Two of these run along the lid of an outdoor rover, 270 mm apart, and carry whatever is mounted on top. Worst case is a 50 kg load plate on the pair, with M5 holes at any pitch lengthwise. Measure from the crease where the lid starts to slope. The level lid runs 361 mm back from there. It is 3 mm aluminium sheet, held up only round its edge. M5 screws come up through it from inside at 36, 166 and 296 mm. A joining plate takes M5 screws into the outer flank at 13 and 34 mm. A sensor rack is held by M5 screws from above at 79, 167 and 218 mm. The lid must stay sealed. 200 a year.

Screws arrive from below, from the side and from above, and the load plate's pitch isn't fixed. Drilled bar would need a new pattern for each plate. A standard 20 x 20 profile with a 6 mm slot in all four faces takes M5 slot nuts anywhere, so it needs no holes at all and the shop only saws it.

I cut it to 340 mm, starting at the crease. That covers every listed screw and leaves 21 mm of level lid behind it. It lies on the lid for its whole length, but the sheet gives more easily than the rail, so the rail must carry its 250 N as a beam. Suppose the lid bore it only at its two ends, with the load in the middle: 250 x 340 / 4 = 21,250 N mm. On the profile's section modulus of about 680 mm³ that is 31 MPa, against a yield strength of about 170 MPa, and the rail sags 0.4 mm. It holds.

6063-T6 is the usual alloy for such profiles, and anodising suits the weather. The slot mouths have 1.2 mm bevels. The sawn ends are broken by 0.3 mm, because hands and cables pass them.

The model, in build123d:

```python
"""Top rail."""

from functools import cache
from build123d import *

BREAK = 0.3  # laser-cut and sawn edges that a hand or a cable meets
PROFILE = 20
SLOT = 6.2
LIP = 1.8
CORE = 7.3
CORE_BORE = 4.2
TOP_RAIL_L = 340
RAIL_VEE = 1.2
ON_BASE = (Align.CENTER, Align.CENTER, Align.MIN)


def slab(plane, points, t, radius=0, rounded=None, mode=Mode.ADD):
    """A polygon on plane, t thick; the corners listed in rounded (all, if None) get the radius."""
    with BuildSketch(plane) as outline:
        Polygon(*(points if sum(a[0] * b[1] - a[1] * b[0] for a, b in zip(points, [*points[1:], points[0]])) > 0 else points[::-1]), align=None)
        if radius:
            chosen = [Vector(*p) for k, p in enumerate(points) if rounded is None or k in rounded]
            fillet([v for v in outline.vertices() if any((Vector(v) - p).length < 0.01 for p in chosen)], radius)
    extrude(outline.sketch, amount=t, dir=plane.z_dir, mode=mode)


def rod(d, z0, z1, places=((0, 0),), mode=Mode.ADD):
    with Locations(*places), Locations((0, 0, z0)):
        Cylinder(d / 2, z1 - z0, align=ON_BASE, mode=mode)


def bore(d, z0, z1, places=((0, 0),)):
    rod(d, z0, z1, places, Mode.SUBTRACT)


def profile_outline(vee=0):
    half, root = PROFILE / 2, CORE / 2
    mouth = [(half, SLOT / 2 + vee), (half - vee, SLOT / 2)] if vee else [(half, SLOT / 2)]
    slot = [*mouth, (half - LIP, SLOT / 2), (half - LIP, 6), (7.1, 6), (root, root - 1.1)]
    side = [(half, 0.8 - half), *((x, -y) for x, y in slot), *slot[::-1], (half, half - 0.8)]
    return [p for c, s in ((1, 0), (0, 1), (-1, 0), (0, -1)) for p in ((c * x - s * y, s * x + c * y) for x, y in side)]


def profile(plane, length, vee=0):
    slab(plane, profile_outline(vee), length)
    bore(CORE_BORE, 0, length, [plane.location])


def rail(length):
    with BuildPart() as part:
        profile(Plane.XY, length, RAIL_VEE)
        chamfer([edge for end in part.faces().filter_by(Plane.XY) for edge in end.outer_wire().edges()], BREAK)
    return part.part


@cache
def make_top_rail():
    return rail(TOP_RAIL_L)


result = make_top_rail()
```
